- Job: carry the return flux of a slotless two-pole motor, 1,333 Hz at top speed, and lead cooling air along the stator.
- Datum: the housing's shoulder, z rearward.
- Housing: Ø16.6 bore; the shoulder's inner edge is Ø15.6. An air gallery opens in the bore from z 3.55 to 6.05.
- Inside: an insulated winding, Ø13.7, with 30 mm of straight conductors from z 0.
- Field: about 0.3 T at the winding's mean radius of 5.4 mm.
- Air: 30 normal l/min, metered by a 1.1 mm hole, must go from the gallery to the rear end only.
- Torque to the housing: 19.5 N mm.
- Rear limit: z 35.
- Need: 1,500 a year.

At 1,333 Hz solid iron would overheat, so the core is a bonded stack of 0.2 mm NO20 rings, 150 of them for 30 mm. That is 225,000 rings a year, which justifies a die. Every ring has the same section, so one die is enough.

The outside is 16.54 mm, which leaves 0.03 mm a side for adhesive. Six shallow grooves, 2.8 mm wide, run the full length and give about 5 mm² for air, five times the metering hole. The lands between them carry the bond.

The grooves end at a radius of 7.95 mm, outside the shoulder's 7.8 mm edge. The shoulder therefore shuts them at the front, and all the air goes to the rear.

Under a groove 1.1 mm of iron is left. It carries 0.3 × 5.4 / 1.1 = 1.5 T, which this steel takes.

The part in OpenSCAD (millimetres):

```openscad
// Stator core.

$fn = 96;

EDGE = 0.3; // corner radius of the air grooves
BOND = 0.06;
STATOR_BORE = 16.6;
CORE_L = 30;
CORE_BORE = 13.7;
// air grooves along the core, which carries 1.5 T under them
DUCT_N = 6;
DUCT_W = 2.8;
DUCT_DEPTH = 0.35;

module rounded_rectangle(size, r) {
    offset(r = r)
        square([size[0] - 2 * r, size[1] - 2 * r], center = true);
}

module core() {
    linear_extrude(height = CORE_L)
        difference() {
            circle(d = STATOR_BORE - BOND);
            circle(d = CORE_BORE);
            for (i = [0 : DUCT_N - 1])
                rotate(i * 360 / DUCT_N)
                    translate([STATOR_BORE / 2, 0])
                        rounded_rectangle([2 * DUCT_DEPTH, DUCT_W], EDGE);
        }
}

core();
```
